- Needed: 200,000 a year of a see-through cover for the solar cell on a toy beetle's back. It keeps off fingers and sand and passes nine tenths of the sunlight.
- Datum: the beetle's nose at its seam; y to the tail, z up, in mm.
- It stands on a flat land, about 30 × 21, through y 33, z 8.55, falling 14.5° tailward, and carries on the back's curve. Crown heights: 12.7 at y 21, 12.9 at y 28, 11.8 at y 35, 6.4 at y 46.
- Blind upright holes in the land, 3.9 deep: (0, 19.95), (±9.6, 33.9), (0, 46.2). Round, 1.65, for the first 1.6; then hexagons 1.4 across flats. Countersunk mouths: 2.4 at the front, 2.2 elsewhere.
- The cell, 23 × 16.2, rises 0.65 above the land.
- A decorative groove, 0.45 wide, arrives from the shell at (±3.1, 18.1) and should close at (0, 22.2).
- Years of sun, 50 °C, falls from 850 mm.

Clear, tough and sunproof points to UV-stabilised polycarbonate. Acrylic is as clear, but it is more likely to crack at pins that stay under strain and take falls.

It is injection moulded in a polished tool. The wall is 1.1 mm and follows the back's own curve, lifted on a 0.4 mm skirt, so it stays clear of the cell.

Four pins of 1.48 mm reach 3.6 mm down. They pass freely through the round part of each hole and grip the hexagon by 0.08 mm, with a 0.3 mm lead-in to start them. Their roots widen to 2.2 mm at the front and 2.0 mm elsewhere. That fills the countersunk mouths with 0.2 mm of play and thickens each pin where it would snap.

The pins stand upright, not square to the sloping land, because the holes do. The tool therefore opens along them and parts on the slope of the rim. The groove runs over the front as one arch.

The model, in FreeCAD:

```python
"""Dome."""

import math

import FreeCAD as App
import Part
from FreeCAD import Vector

LENGTH = 50
ROWS = [
    (0, 0, 0, 0.75),
    (0.5, 2.5, 1.6, 0.75),
    (2, 4.3, 3.6, 0.76),
    (5.5, 6.8, 6.9, 0.8),
    (10, 9.3, 9.5, 0.87),
    (15, 11.7, 11.4, 0.92),
    (21, 13.9, 12.7, 0.86),
    (28, 15.2, 12.9, 0.68),
    (35, 15, 11.8, 0.5),
    (41, 13.4, 9.7, 0.37),
    (46, 10.1, 6.4, 0.29),
    (49, 5.3, 3.1, 0.24),
    (LENGTH, 0, 0, 0.22),
]
BACK_LEAN = 3.5  # the walls lean in from the seam, degrees
BACK_SHOULDER = 0.6  # how far up a section keeps its lean
LEAD_IN = 0.3
GRIP = 0.08  # every pressed peg and pin is so much thicker than its hexagon socket is across flats
GROOVE_FLANK = 50  # the flanks meet the skin at this angle, so that they leave the tool
SHIELD_LINE = [(3.15, 16.8), (3.1, 18.1), (2.75, 19.5), (2, 21.1), (0, 22.2)]  # x, y; it runs on over the dome
SHIELD_WIDTH = 0.45
LAND_Y, LAND_Z, LAND_TILT = 33, 8.55, 14.5
DOME_WALL, DOME_SKIRT = 1.1, 0.4
DOME_PINS = [(0, 19.95, 2.4), (9.6, 33.9, 2.2), (-9.6, 33.9, 2.2), (0, 46.2, 2.2)]  # x, y, diameter of the socket's countersunk mouth
PIN_SOCKET = 1.4
PIN_DEPTH = 3.6
PIN_ROOT_PLAY = 0.2
BEYOND = 20  # further than any wall: tools run out to here


def faired(knots, values):
    """A batten through the values: gives the value at any place between the knots."""
    steps = [b - a for a, b in zip(knots, knots[1:])]
    slopes = [(b - a) / step for a, b, step in zip(values, values[1:], steps)]
    bends = [0] * len(knots)
    for _ in range(40):
        for i in range(1, len(knots) - 1):
            bends[i] = (3 * (slopes[i] - slopes[i - 1]) - (steps[i - 1] * bends[i - 1] + steps[i] * bends[i + 1]) / 2) / (steps[i - 1] + steps[i])

    def value(place):
        i = min(max(sum(knot <= place for knot in knots) - 1, 0), len(steps) - 1)
        run = place - knots[i]
        return values[i] + run * (slopes[i] - (steps[i] - run) * (bends[i] * (2 - run / steps[i]) + bends[i + 1] * (1 + run / steps[i])) / 6)

    return value


def guide(column):
    """One column of the rows as a function of y, round at the nose and at the tail."""
    turn = lambda y: math.acos(min(max(1 - 2 * y / LENGTH, -1), 1))
    batten = faired([turn(row[0]) for row in ROWS], [row[column] for row in ROWS])
    return lambda y: batten(turn(y))


HALF_WIDTH, BACK_HEIGHT, BACK_FULLNESS = (guide(column) for column in (1, 2, 3))


def inset(line, y, wall):
    """A guide line moved inward by a wall."""
    return min(line(y + wall * math.sin(math.radians(a))) - wall * math.cos(math.radians(a)) for a in range(-90, 91))


def stations(wall, count=33):
    """Places along the body, closer together toward its round ends."""
    return [LENGTH / 2 - (LENGTH / 2 - wall) * math.cos(math.radians(3 + 174 * k / (count - 1))) for k in range(count)]


def arch(y, wall=0):
    """The section of the back at y, from seam to seam."""
    half, high = inset(HALF_WIDTH, y, wall), inset(BACK_HEIGHT, y, wall)
    poles = [
        (half, 0),
        (half - BACK_SHOULDER * high * math.tan(math.radians(BACK_LEAN)), BACK_SHOULDER * high),
        (BACK_FULLNESS(y) * half, (1.6 - BACK_SHOULDER / 2) * high),
    ]
    bow = Part.BezierCurve()
    bow.setPoles([Vector(x, y, z) for x, z in poles + [(-x, z) for x, z in poles[::-1]]])
    return bow


def form(wall=0):
    """The solid back. With a wall: the room inside it, which runs on past the seam."""
    sections = []
    past = Vector(0, 0, -BEYOND / 4)
    for y in stations(wall):
        bow = arch(y, wall)
        start, end = bow.value(0), bow.value(1)
        corners = [end, end + past, start + past, start] if wall else [end, start]
        lines = [Part.LineSegment(a, b).toShape() for a, b in zip(corners, corners[1:])]
        sections.append(Part.Wire([bow.toShape()] + lines))
    return Part.makeLoft(sections, True, False, False, 8)


BACK = form()
SKIN = max(BACK.Faces, key=lambda face: face.Area)


def on_back(x, y):
    """The point of the back over x, y."""
    bow, low, high = arch(y), 0, 1
    for _ in range(20):
        middle = (low + high) / 2
        low, high = (middle, high) if bow.value(middle).x > x else (low, middle)
    return bow.value(middle)


def outward(point):
    """The direction square to the skin of the back."""
    u, v = SKIN.Surface.parameter(point)
    return SKIN.normalAt(u, v)


def groove(points, width):
    """The round cutter of a groove through points of the back; its middle rides above the skin."""
    radius = width / 2 / math.sin(math.radians(GROOVE_FLANK))
    curve = Part.BSplineCurve()
    curve.interpolate([p + outward(p) * (radius * math.cos(math.radians(GROOVE_FLANK))) for p in points])
    path = curve.toShape()
    along = path.tangentAt(path.FirstParameter)
    up = outward(points[0])
    profile = Part.Wire(Part.makeCircle(radius))
    profile.Placement = App.Placement(path.valueAt(path.FirstParameter), App.Rotation(up, along.cross(up), along, "ZXY"))
    return Part.Wire(path).makePipeShell([profile], True, False)


def shield_points(count):
    """The arch behind the thorax, which the shell begins and the dome carries on."""
    plan = Part.BSplineCurve()
    plan.interpolate([Vector(x, y, 0) for x, y in SHIELD_LINE + [(-x, y) for x, y in SHIELD_LINE[-2::-1]]])
    return [on_back(p.x, p.y) for p in plan.toShape().discretize(Number=count + 1)]


def land_z(y):
    return LAND_Z - (y - LAND_Y) * math.tan(math.radians(LAND_TILT))


def on_land(x, y):
    """A place on the land, with its x axis toward the nearest wall."""
    heading = math.degrees(math.atan2(y - LAND_Y, x))
    turn = App.Rotation(Vector(1, 0, 0), -LAND_TILT) * App.Rotation(Vector(0, 0, 1), heading)
    return App.Placement(Vector(x, y, land_z(y)), turn)


def countersink(x, y, d):
    """A right-angled cone that is d across on the land."""
    cone = Part.makeCone(d / 6, d / 2, d / 3, Vector(0, 0, -d / 3))
    return cone.transformed(on_land(x, y).toMatrix())


def dome_cap():
    """The outside of the dome: the curve of the back carried on over the land, on a low skirt."""
    lift = Vector(0, 0, DOME_SKIRT)
    corners = [(-BEYOND, 0), (BEYOND, 0), (BEYOND, LENGTH), (-BEYOND, LENGTH), (-BEYOND, 0)]
    plane = Part.Face(Part.makePolygon([Vector(x, y, land_z(y)) for x, y in corners]))
    land = max(plane.common(BACK).Faces, key=lambda face: face.Area)
    cap = land.extrude(Vector(0, 0, BEYOND)).common(BACK.translated(lift))
    return cap.cut(groove(shield_points(16), SHIELD_WIDTH).translated(lift))


def dome_room():
    return form(DOME_WALL).translated(Vector(0, 0, DOME_SKIRT))


def dome_pins():
    """Four press pins, each with a lead-in, on a thick root that tapers into the socket's mouth."""
    parts = []
    for x, y, d in DOME_PINS:
        z = land_z(y) - PIN_DEPTH
        pin = Part.makeCylinder((PIN_SOCKET + GRIP) / 2, BEYOND, Vector(x, y, z))
        parts.append(pin.makeChamfer(LEAD_IN, [e for e in pin.Edges if e.CenterOfMass.z < z + LEAD_IN]))
        parts.append(countersink(x, y, d - PIN_ROOT_PLAY))
        root = Part.Face(Part.Wire(Part.makeCircle((d - PIN_ROOT_PLAY) / 2)))
        parts.append(root.transformed(on_land(x, y).toMatrix()).extrude(Vector(0, 0, BEYOND)))
    pins = parts[0].multiFuse(parts[1:])
    return pins.common(form(DOME_WALL / 4).translated(Vector(0, 0, DOME_SKIRT)))


def make_dome():
    return dome_cap().cut(dome_room()).fuse(dome_pins()).removeSplitter()


result = make_dome()
Part.show(result)
```
